Design one blade of a two-bladed folding propeller that turns clockwise seen from above. It lifts a survey aircraft that works in dust and light rain.
- Propeller: 533 mm diameter, 178 mm pitch.
- Speed up to 5,300 rpm; the two blades together give 50 N of thrust.
- The blade swings on an 8 mm post, 20 mm from the shaft's axis, between two washers 5 mm apart.
- A hub block 22 mm square, with 2 mm corners, surrounds the shaft between the posts. The blade must fold at least 90° each way past it.
- The blades open by their own spin.
- 12,000 needed a year.

At 5,300 rpm the pull on the root matters more than the lift. The blade weighs about 26 g with its centre 114 mm from the shaft: 0.026 × 0.114 × 555² = 0.9 kN. Beside the 8.2 mm eye, (16 − 8.2) × 5 = 39 mm² carries that with 23 MPa. Glass-filled nylon stands it, is light, and moulds the twisted shape in one shot at this volume.

The root is 5 mm thick to fill the gap between the washers. It stays 16 mm wide until 12 mm from the post, because the hub block's corner reaches 11 mm along it when folded. The blade then swings 96° before it stops on the block.

The chord is widest, 58 mm (54 mm seen from above), at a radius of 70 mm and narrows to 12 mm at the tip, while the thickness falls to 1.3 mm. The pitch angle starts at a fifth of its full value near the root, so that the flat root blends into the twist. Both edges keep a land at least 1 mm thick, where the mould parts along the mean line.

The part in build123d (millimetres):

```python
"""Blade CW."""

import functools
import math
from build123d import *

PROP_D, PROP_PITCH, BLADE_PIVOT = 533, 178, 20
ROOT_R, ROOT_T, ROOT_L = 8, 5, 12
BLADE_POST_D = 8
BLADE_ROWS = [(39, 9, -9, 4.6, 0.2), (47, 13, -19, 4.2, 0.55), (57, 16, -31, 4, 0.78), (70, 18, -36, 3.8, 0.95), (87, 17, -34, 3.6, 1),
              (110, 16, -28, 3.2, 1), (138, 14, -23, 2.8, 1), (170, 12, -19, 2.5, 1), (202, 11, -16, 2.2, 1), (230, 10, -14, 1.9, 1),
              (248, 9, -13, 1.7, 1), (259, 7, -12, 1.5, 1), (PROP_D / 2, 1, -11, 1.3, 1)]
BLADE_LAND, BLADE_CAMBER = 1, 0.04
PLAY = 0.2


def tan(degrees):
    return math.tan(math.radians(degrees))


def blade_sections():
    """For each station its x, and from the leading to the trailing edge (y, height of the mean line, thickness)."""
    shares = (0, 0.08, 0.22, 0.42, 0.7, 1)
    fullness = (0, 0.62, 0.97, 0.95, 0.58, 0)
    sections = [(ROOT_L, [(ROOT_R * (1 - 2 * s), 0, ROOT_T) for s in shares])]
    for radius, lead, trail, thick, twist in BLADE_ROWS:
        slope = tan(twist * math.degrees(math.atan(PROP_PITCH / (2 * math.pi * radius))))
        land = max(BLADE_LAND, ROOT_T * (0.6 - twist))
        points = []
        for share, full in zip(shares, fullness):
            y = lead + (trail - lead) * share
            camber = 4 * BLADE_CAMBER * twist * (lead - trail) * share * (1 - share)
            points.append((y, y * slope + camber - BLADE_CAMBER * twist * (lead - trail) * 0.8, land + (thick - land) * full))
        sections.append((radius - BLADE_PIVOT, points))
    return sections


@functools.cache
def make_blade_ccw():
    """A 21 x 7 inch blade, origin on its pivot, leading edge at +y."""
    with BuildPart() as blade:
        for x, points in blade_sections():
            upper, lower = ([(y, z + s * t / 2) for y, z, t in points] for s in (1, -1))
            with BuildSketch(Plane.YZ.offset(x)):
                with BuildLine():
                    Spline(*upper)
                    Line(upper[-1], lower[-1])
                    Spline(*lower[::-1])
                    Line(lower[0], upper[0])
                make_face()
        loft()
        with BuildSketch():
            Circle(ROOT_R)
            Rectangle(ROOT_L, 2 * ROOT_R, align=(Align.MIN, Align.CENTER))
            Circle((BLADE_POST_D + PLAY) / 2, mode=Mode.SUBTRACT)
        extrude(amount=ROOT_T / 2, both=True)
    return blade.part


result = mirror(make_blade_ccw(), Plane.XZ)
```
